Between a gearbox shaft and a wheel hub we want a coupling that slips at 2 N m either way, before the gearbox reaches its 2.5 N m. Heights count from the trunk's side face.

The shaft is hardened steel, 6 mm across with two flats 5 apart, and ends at 10. It has 0.3 mm of end float, so a piece fixed to it can follow the taper's wear. Round it stands a fixed spindle with a 9 mm bore, up to 20.5. The hub's hard-anodised, greased taper opens outward at a half angle of 15 degrees and is 20.5 mm across at 22.9. Outside it a disc spring, 20 x 10.2 x 0.8, presses inward with 420 N; the cap behind it starts at 24.05. Reckon with a friction of 0.11.

Drive reverses often, so play would hammer. It must come off the shaft for repair. 40 a year.

Slip comes from the taper and the spring's seat together: 420 x 0.11 x (10 / sin 15 + 5.1) = 2 N m. Phosphor bronze runs well on the anodised hub, and the piece is turned in one chucking so that cone and sleeve are true.

The cone is 2 mm long. An 8.6 mm sleeve reaches down inside the spindle with 0.2 mm a side and takes the shaft over 9 mm. Its milled pocket follows the two flats with a 0.03 mm bond line. Retaining compound fills that, so there is no play; at 2.5 N m it sees about 5 to 6 MPa.

Bonded parts need a way off, so the outer end is threaded M4. A screw there passes down a 4.8 mm bore and pushes on the shaft's end. A 9.8 mm collar, 0.9 high, centres the spring and stays 0.25 mm short of the cap.

The model, in CadQuery:

```python
"""Long cone."""

import math
import cadquery as cq

WIDTH = 204.8
TRUNK_W = 152
WHEEL_T = 4
LEAD_IN = 0.3
SHAFT_L = 15
FACE_Z = -5
SHAFT_END = FACE_Z + SHAFT_L
BEARING_W = 7
CLIP_GROOVE_W = 1.1
CLIP_LAND = 1.4
SPINDLE_TIP = BEARING_W + CLIP_GROOVE_W + CLIP_LAND  # this and the heights of the slipping cone count from the inner face of the wheel's bearing, which lies at 11 from the trunk's side face
CONE_D = 20
CONE_L = 2
CONE_ANGLE = 15
CONE_GAP = 0.4
SLEEVE_D, GUIDE_D, GUIDE_H, JACK_THREAD = 8.6, 9.8, 0.9, 4  # an M4 screw jacks the cone off its shaft
SOCKET_BORE, SOCKET_AF, RELIEF_L, RELIEF_R = 6.06, 5.06, 5.3, 1.1  # pocket for the shaft: a bond line of 0.03, and room for the cutter in its corners
SPRING_FREE = 1.35
SPRING_SQUEEZE = 0.2
HUB_CAP_T = 2.3
CONE_FLARE = math.tan(math.radians(CONE_ANGLE))
CONE_SMALL, CONE_LARGE = CONE_D - CONE_L * CONE_FLARE, CONE_D + CONE_L * CONE_FLARE
CONE_TOP = SPINDLE_TIP + CONE_GAP + CONE_L
HUB_CAP_Z = CONE_TOP + SPRING_FREE - SPRING_SQUEEZE
HUB_END = HUB_CAP_Z + HUB_CAP_T + 0.05
HUB_GAP = 1
MIDDLE_WHEEL_Z = (WIDTH - TRUNK_W) / 2 - WHEEL_T
END_BEARING_Z, MIDDLE_BEARING_Z = HUB_GAP, MIDDLE_WHEEL_Z + WHEEL_T - HUB_END
SOCKET_END = SHAFT_END + 0.5


def shaft_pocket():
    base = cq.Workplane("XY", origin=(0, 0, HUB_GAP))
    depth = SOCKET_END - HUB_GAP
    flats = base.rect(SOCKET_AF - RELIEF_R, 2 * SOCKET_BORE).extrude(depth)
    relief = base.rect(SOCKET_AF, RELIEF_L).extrude(depth).edges("|Z").fillet(RELIEF_R)
    return base.circle(SOCKET_BORE / 2).extrude(depth).intersect(flats).union(relief)


POCKET_DRILL, JACK_THREAD_L = 4.8, END_BEARING_Z + CONE_TOP + GUIDE_H - SOCKET_END
bearing_z = MIDDLE_BEARING_Z

top = bearing_z + CONE_TOP
guide_top = top + GUIDE_H
thread_z = guide_top - JACK_THREAD_L
cone = (
    cq.Workplane("XZ")
    .polyline([
        (SOCKET_BORE / 2 + LEAD_IN, HUB_GAP),
        (SLEEVE_D / 2 - LEAD_IN, HUB_GAP),
        (SLEEVE_D / 2, HUB_GAP + LEAD_IN),
        (SLEEVE_D / 2, top - CONE_L),
        (CONE_SMALL / 2, top - CONE_L),
        (CONE_LARGE / 2, top),
        (GUIDE_D / 2, top),  # centres the spring
        (GUIDE_D / 2, guide_top - LEAD_IN),
        (GUIDE_D / 2 - LEAD_IN, guide_top),
        (JACK_THREAD / 2, guide_top),
        (JACK_THREAD / 2, thread_z),
        (POCKET_DRILL / 2, thread_z),
        (POCKET_DRILL / 2, HUB_GAP + (SOCKET_BORE - POCKET_DRILL) / 2 + LEAD_IN),  # lead-in
    ])
    .close()
    .revolve(360, (0, 0), (0, 1))
    .cut(shaft_pocket())
)

result = cone
```
